A robot's foot tilts on two supports: a servo in front, and a ball bearing behind. This part holds the bearing. Measure from the foot's top face, at the middle of the part.
- Bearing: 8 mm outside, 4 mm wide, with a front flange 9.5 mm across and 0.9 mm thick. Its axis is 18.5 mm up.
- A leg plate turns behind it, 0.5 mm beyond the bearing's rear face, and tilts up to 90° each way. An M3 screw and locknut hold the bearing's inner ring to this plate, over a 0.5 mm shim.
- Foot: 3 mm thick, with slots 4.75 x 3.25 mm at x = ±8.25, and an M3 x 10 screw rising between them. The 3.25 mm is for 3 mm sheet: each lot is measured, and the slots are cut 0.25 mm wider than its thickness.
- Load: up to 3.6 N, in slow rocking motion.
- The bearing goes in by hand, in a classroom.
- Quantity: 4,000 a year.

With 3.6 N to carry, the bearing needs locating rather than gripping, and a press fit would craze acrylic. The seat is reamed to 8 mm H7 as a slip fit and chamfered 0.3 mm from the front, where the bearing enters. Nothing else has to retain it: the flange stops it from going back, and the leg plate behind leaves no room for the upright to slide off.

The plate is laser-cut from 3 mm acrylic. Behind the flange the bearing is 3.1 mm long, so it stands 0.1 mm proud; with the 0.5 mm beyond it, the upright runs 0.6 mm clear of the leg. Cast sheet sold as 3 mm can measure up to 3.7 mm, and would then jam in the 3.6 mm between flange and leg, so this plate is cut only from lots of 3.4 mm or less.

The top is a 10.5 mm radius about the axis, which leaves 6.5 mm of material round the seat. At the foot, two 4.5 mm tabs and a captive M3 nut make the joint. The nut's slot ends 8 mm up, 6.5 mm below the seat.

The model, in build123d:

```python
"""Pivot upright. The origin is on the bearing's axis, at the plate's rear face; y points down to the foot, and z to the front."""

from functools import cache
from build123d import *

SHEET = 3  # cast sheet; each lot is measured, and the slots follow it
LEAD_IN = 0.3
M3_HOLE = 3.2
FOOT_NUT_NECK = 3.5
NUT_SLOT_DEPTH = 8
NUT_POCKET, NUT_RELIEF_R = (5.7, 2.6), 0.4
BEARING_D = 8
ANKLE_RISE = 18.5  # the ankle axis over the foot plate
LEG_W = 21
LEG_TAB = 4.5
RISING = (Align.CENTER, Align.MIN)


def pair(x, y):
    return [(-x, y), (x, y)]


@cache
def nut_slot(neck):
    """The cross slot for an M3 screw and its nut, rising from a plate's edge."""
    with BuildSketch() as slot:
        Rectangle(M3_HOLE, NUT_SLOT_DEPTH, align=RISING)
        with Locations((0, neck)):
            Rectangle(*NUT_POCKET, align=RISING)
            SlotOverall(NUT_POCKET[0] + 2 * NUT_RELIEF_R, 2 * NUT_RELIEF_R, align=RISING)  # rounds the two loaded corners
    return slot.sketch


@cache
def tenon(width):
    """A tab through one sheet, rising from a plate's edge, with a lead-in at its corners."""
    with BuildSketch() as outline:
        Rectangle(width, SHEET, align=RISING)
        chamfer(outline.vertices().group_by(Axis.Y)[-1], LEAD_IN)
    return outline.sketch


@cache
def lug(reach, neck):
    """A round-ended plate about the ankle axis, with two tabs and a nut slot at its far edge."""
    with BuildSketch() as outline:
        Circle(LEG_W / 2)
        Rectangle(LEG_W, reach, align=RISING)
        with Locations(*pair((LEG_W - LEG_TAB) / 2, reach)):
            add(tenon(LEG_TAB))
        with Locations((0, reach)):
            add(nut_slot(neck), rotation=180, mode=Mode.SUBTRACT)
    return outline.sketch


with BuildPart() as plate:
    extrude(lug(ANKLE_RISE, FOOT_NUT_NECK), amount=SHEET)
    with Locations((0, 0, SHEET)):  # H7 slip seat of the F693 bearing; the plate is shut in between its flange and the rear leg plate
        CounterSinkHole(BEARING_D / 2, BEARING_D / 2 + LEAD_IN, counter_sink_angle=90)

result = plate.part
```
